Inside the hollow arbor of a portable magnetic drill, this washer holds a rubber valve seat in place and gives a spring its footing. The arbor's bore is 19.05 mm and ends in a step; measured down from that step, the seat comes first, 19 mm outside, 10.5 mm inside and 5 mm high when free, to be squeezed by about a seventh, and a circlip with a 15.6 mm opening supports the washer from 7.5 mm down. A spring of 12 mm outside diameter presses up from below with about 7 N, and the squeezed rubber presses down with some 150 N. The 9 mm head of a pilot pin passes through the middle, and cutting oil flows round it. One goes into each of 1,500 machines a year.

Between step and circlip there are 7.5 mm. A seat squeezed from 5 to 4.3 mm leaves 3.2 mm, and that is the washer's thickness.

Its outside is 18.9 mm, so it drops into the bore by hand yet still covers the seat. The 10 mm hole lets the pin's head through with 0.5 mm all round for the oil.

The underside has a recess, 12.5 mm wide and 2 mm deep. It keeps the spring centred and away from the circlip, and gives it 2 mm more length. The recess is narrower than the circlip's opening, so the full thickness rests on the ring. The thinner floor, 1.2 mm, carries the spring and the inner part of the seat.

Stainless steel 303 does not rust in oil or water-based coolant, and cuts freely. The washer is turned complete from bar and tumbled, so no burr can cut the rubber.

The model, in CadQuery:

```python
"""Thrust washer. z = 0 is its underside, on the circlip, 7.5 mm below the arbor's step; z points up, to the seat."""

import cadquery as cq

THRUST_WASHER = (18.9, 3.2)
WASHER_RECESS = (12.5, 2)
PIN_BORE = 10

diameter, thickness = THRUST_WASHER
recess_diameter, recess_depth = WASHER_RECESS

washer = (
    cq.Workplane("XY")
    .circle(diameter / 2)
    .circle(PIN_BORE / 2)
    .extrude(thickness)
)
recess = cq.Workplane("XY").circle(recess_diameter / 2).extrude(recess_depth)

result = washer.cut(recess)
```
